Current enters and heat leaves one side of a clamped power semiconductor through this pole. Its outer face, the datum, meets a heat sink on a 25 mm circle and takes a central pin, 3.5 mm wide and 1.8 mm high. Its inner face, 3.7 mm below, presses on a 30 mm molybdenum disc. Another pole presses from the far side of that disc on a 23 mm circle, and the brittle silicon between them must not bend.

A thin sealing plate with a 25.1 mm hole surrounds the pole. Its underside lies 2.2 mm below the datum and needs a ledge to be joined to. The pole carries 8 kN, 942 A rms and roughly 600 W, in temperatures from -40 to 125 °C. A year's production takes 20,000.

If the inner face were wider than the opposite pole, the clamp would press on the disc's rim with nothing behind it. So the pole ends in a boss of the same 23 mm, 0.5 mm high. Inside its chamfer it has 401 mm², which gives 20 MPa and 2.3 A/mm².

Above the boss, a 26.4 mm shoulder forms the ledge for the sealing plate, 0.65 mm wide outside the plate's hole. The pole then continues at 25 mm to the sink.

Oxygen-free copper conducts well and does not turn brittle in a reducing brazing furnace. All features are round and on one axis, so the part is turned from bar. The pin's hole is drilled 3.6 mm wide and 2 mm deep to its full diameter. Below the drill point 0.6 mm of copper remains. Chamfers of 0.2 mm keep burrs off both contact faces.

The model, in FreeCAD:

```python
"""Anode pole. z = 0 is its inner face; the datum, its outer face, is on top at z = 3.7."""

from math import radians, tan
import FreeCAD as App
import Part
from FreeCAD import Vector

HEIGHT, POLE_D, POLE_CHAMFER = 14, 25, 0.2
HOLE_D, HOLE_DEPTH, DRILL_POINT = 3.6, 2, 118
CATHODE_H, WASHER_T, SILVER_T, WAFER_T, DISC_T = 7.8, 0.5, 0.1, 0.4, 1.5
WAFER_Z = CATHODE_H + WASHER_T + SILVER_T
DISC_Z = WAFER_Z + WAFER_T
ANODE_Z = DISC_Z + DISC_T
ANODE_H = HEIGHT - ANODE_Z
BOSS_D = 23
DIAPHRAGM_Z = 11.8
SHOULDER_D, ANODE_STEP = 26.4, 0.5  # both poles have this brazing shoulder

point = HOLE_D / 2 / tan(radians(DRILL_POINT / 2))
boss = Part.makeCylinder(BOSS_D / 2, ANODE_STEP)  # as wide as the cathode's boss, so the clamp cannot bend the wafer
shoulder = Part.makeCylinder(SHOULDER_D / 2, DIAPHRAGM_Z - ANODE_Z - ANODE_STEP, Vector(0, 0, ANODE_STEP))
body = Part.makeCylinder(POLE_D / 2, ANODE_H - ANODE_STEP, Vector(0, 0, ANODE_STEP))
pole = boss.multiFuse([shoulder, body]).removeSplitter()

hole = Part.makeCylinder(HOLE_D / 2, HOLE_DEPTH, Vector(0, 0, ANODE_H - HOLE_DEPTH))
tip = Part.makeCone(0, HOLE_D / 2, point, Vector(0, 0, ANODE_H - HOLE_DEPTH - point))
pole = pole.cut(hole.fuse(tip))

ends = [
    e for e in pole.Edges
    if abs(e.CenterOfMass.z) < 1e-4 or abs(e.CenterOfMass.z - ANODE_H) < 1e-4
]
pole = pole.makeChamfer(POLE_CHAMFER, ends)

result = pole
Part.show(result)
```
